The welded stand of a 500 kg robot arm ends in four feet, and I need you to design the foot: 600 a year. A leg of 120 mm square box section, 10 mm wall, is welded on top of it all round. Take the leg's centre as datum, with x pointing outward from the stand. The floor side takes three M16 anchors. A socket must reach them past the leg, so keep their line at least 35 mm outside the leg's outer face.

In an emergency stop the robot tries to tip. One foot then sees up to 25 kN of uplift and 6 kN sideways. Nothing may stand out more than 140 mm from the datum, since people walk past. The hall is dry but dusty, and the foot is painted with the stand.

Uplift bends the foot between the anchors and the leg, so that distance sets the thickness. I put the anchors 98 mm from the leg's centre, 38 mm outside its face. That makes 25 kN × 38 mm = 950 N m. The plate is wider than the leg, so I count only the 120 mm that the leg holds: at 20 thick they see 119 MPa, which mild steel S235 bears easily, and S235 welds without preheating.

The plate is 200 by 220 mm, laser cut with its holes, so nothing is machined. It sits 28 mm off the leg's centre. That leaves 12 mm inside the leg and 50 mm at each side for the weld, and the rest of the length goes outward, where the anchors are. Its outer edge is 128 mm from the datum, and its sides are 110 mm from it.

The three holes are 18 mm, which gives an M16 anchor 2 mm of play for a drilled floor. They stand 80 mm apart: M16 anchors in drilled concrete need 65 to 80 mm between them, depending on the make, or the floor can split and let the foot go. A plate 150 mm wide would put them about 48 mm apart, at least 17 mm too close. At 220 mm wide it leaves 30 mm from the outer holes to its sides. Corners are rounded by 8 mm.

CAD program (build123d, mm):

```python
"""Stand foot. The origin is the plate's centre, on the floor; the leg's centre is at x = -28, and the leg stands on z = 20."""

from build123d import *

PITCH = {3: 0.5, 4: 0.7, 5: 0.8, 6: 1, 8: 1.25, 10: 1.5, 12: 1.75, 16: 2, 20: 2.5, 24: 3}
TAP_DRILL = {3: 2.5, 4: 3.3, 5: 4.2, 6: 5, 8: 6.8, 10: 8.5, 12: 10.2, 16: 14, 20: 17.5, 24: 21}
DOWN_FROM = (Align.CENTER, Align.CENTER, Align.MAX)
FOOT_L = 200
FOOT_W = 220
FOOT_T = 20
ANCHOR_D, ANCHORS = 18, [(70, y) for y in (-80, 0, 80)]  # closer together, M16 anchors can split the floor


def bore(places, d, depth):
    with Locations(*places):
        Cylinder(d / 2, depth, align=DOWN_FROM, mode=Mode.SUBTRACT)


def drill(*patterns):
    for pattern in patterns:
        if pattern.kind == "tapped":
            bore(pattern.places, TAP_DRILL[pattern.d], pattern.depth + 2 * PITCH[pattern.d])
        bore(pattern.places, pattern.d, pattern.depth)


def plate(outline, thickness, *patterns):
    with BuildPart() as part:
        extrude(outline, thickness)
        drill(*patterns)
    return part.part


def foot_outline():
    with BuildSketch() as sketch:
        RectangleRounded(FOOT_L, FOOT_W, 8)
        with Locations(*ANCHORS):
            Circle(ANCHOR_D / 2, mode=Mode.SUBTRACT)
    return sketch.sketch


result = plate(foot_outline(), FOOT_T)
```
